- Job: one of two upright lengthwise walls of a pallet robot's welded chassis. 600 a year; the same piece should serve left and right.
- Datum: robot's centre on the floor; x outboard, y lengthwise, z up. Inboard face at x = 170.
- Top plate: underside z = 308, M8 screws at x = 196, y = ±110 and ±450.
- Floor pans: underside z = 44. Corner walls start at y = ±509.
- Drive unit: 115 diameter, axis y = 0, z = 125, moves ±12 vertically and is fitted from below.
- Inboard: servo drive on M4 at y = 329 and 491, z = 250, one end; battery guide on M5 at y = 290 and 440, z = 120, other end.
- Looms cross at y = ±240, z = 250 and y = ±231, z = 85.
- A screw with an 18 mm head enters from inboard at y = ±125, z = 272.
- Bending at y = 0: 0.3 kN m; allow four times that on uneven floors.

The wall has to stay stiff although the drive unit passes through its middle. I laser-cut it from 5 mm S235, which welds readily, and bend a 45 mm flange outward at the top to meet the plate's screws.

The arch is open below, so the drive unit can come up into it. It is 176 wide and ends at z = 218, 23 mm above the unit at its highest. That leaves 90 mm of wall above. Counting the web alone, 0.3 kN m / (5 × 90² / 6) = 44 MPa, or 178 at four times the load, below the 235 yield. The flange adds to that, and the arch's corners have a 40 radius.

All holes are repeated at both ends, so one blank turned half round makes the other side. A few threads stay empty. The loom windows have rounded corners, and a 20 mm hole lets the screw's head through.

The model, in CadQuery:

```python
"""Main wall."""

import cadquery as cq

SKIRT_Z = 40
BASE_TOP = 320
SKIN = 4
STOP_Y = 231
STOP_Z = 92
PLATE_T = 5
TOP_T = 12
WALL_X = 170
WALL_END = 509
CHASSIS_LOW = SKIRT_Z + SKIN
CHASSIS_TOP = BASE_TOP - TOP_T
TOP_SCREWS = [(196, 110), (196, 450)]
LOOM_Y, LOOM_Z = 240, 250
LOOM_WINDOWS = {"upper": (90, 60, 15), "lower": (40, 30, 12)}
GUIDE_SCREWS = (290, 440)
GUIDE_Z = 120
SERVO_AT = (-410, 250)
STRUT_Y = 125
STRUT_Z = 272
DEVICES = {"Wheel servo drive": (150, 90, 40)}
CLEAR = {3: 3.4, 4: 4.5, 5: 5.5, 6: 6.6, 8: 9}
SIDES = (1, -1)
WALL_WINDOWS = {"upper": (LOOM_Y, LOOM_Z), "lower": (STOP_Y, STOP_Z - 7)}


def make_main_wall():
    inner = 5
    outer = inner + PLATE_T
    wall = (
        cq.Workplane("XZ")
        .moveTo(215, CHASSIS_TOP)
        .lineTo(WALL_X + outer, CHASSIS_TOP)
        .tangentArcPoint((WALL_X, CHASSIS_TOP - outer), relative=False)
        .lineTo(WALL_X, CHASSIS_LOW)
        .lineTo(WALL_X + PLATE_T, CHASSIS_LOW)
        .lineTo(WALL_X + PLATE_T, CHASSIS_TOP - outer)
        .tangentArcPoint((WALL_X + outer, CHASSIS_TOP - PLATE_T), relative=False)
        .lineTo(215, CHASSIS_TOP - PLATE_T)
        .close()
        .extrude(WALL_END, both=True)
    )
    upright = cq.Workplane("YZ", origin=(WALL_X, 0, 0))
    top = cq.Workplane("XY", origin=(0, 0, CHASSIS_TOP))

    # arch over the drive unit
    arch = upright.moveTo(0, 218 / 2).rect(2 * 88, 218).extrude(PLATE_T).edges("|X and >Z").fillet(40)
    wall = wall.cut(arch)

    for name, (y, z) in WALL_WINDOWS.items():
        length, width, radius = LOOM_WINDOWS[name]
        for s in SIDES:
            wall = wall.cut(upright.moveTo(s * y, z).rect(length, width).extrude(PLATE_T).edges("|X").fillet(radius))

    reach = DEVICES["Wheel servo drive"][0] / 2 + 6
    servo_holes = [(s * SERVO_AT[0] + e * reach, SERVO_AT[1]) for s in SIDES for e in SIDES]
    guide_holes = [(s * y, GUIDE_Z) for s in SIDES for y in GUIDE_SCREWS]
    top_holes = [(x, s * y) for x, y in TOP_SCREWS for s in SIDES]
    strut_holes = [(s * STRUT_Y, STRUT_Z) for s in SIDES]
    return (
        wall.cut(upright.pushPoints(servo_holes).circle(4 / 2).extrude(PLATE_T))
        .cut(upright.pushPoints(guide_holes).circle(5 / 2).extrude(PLATE_T))
        .cut(top.pushPoints(top_holes).circle(CLEAR[8] / 2).extrude(-PLATE_T))
        .cut(upright.pushPoints(strut_holes).circle(20 / 2).extrude(PLATE_T))  # the screw with the 18 mm head goes in through it
    )


result = make_main_wall()
```
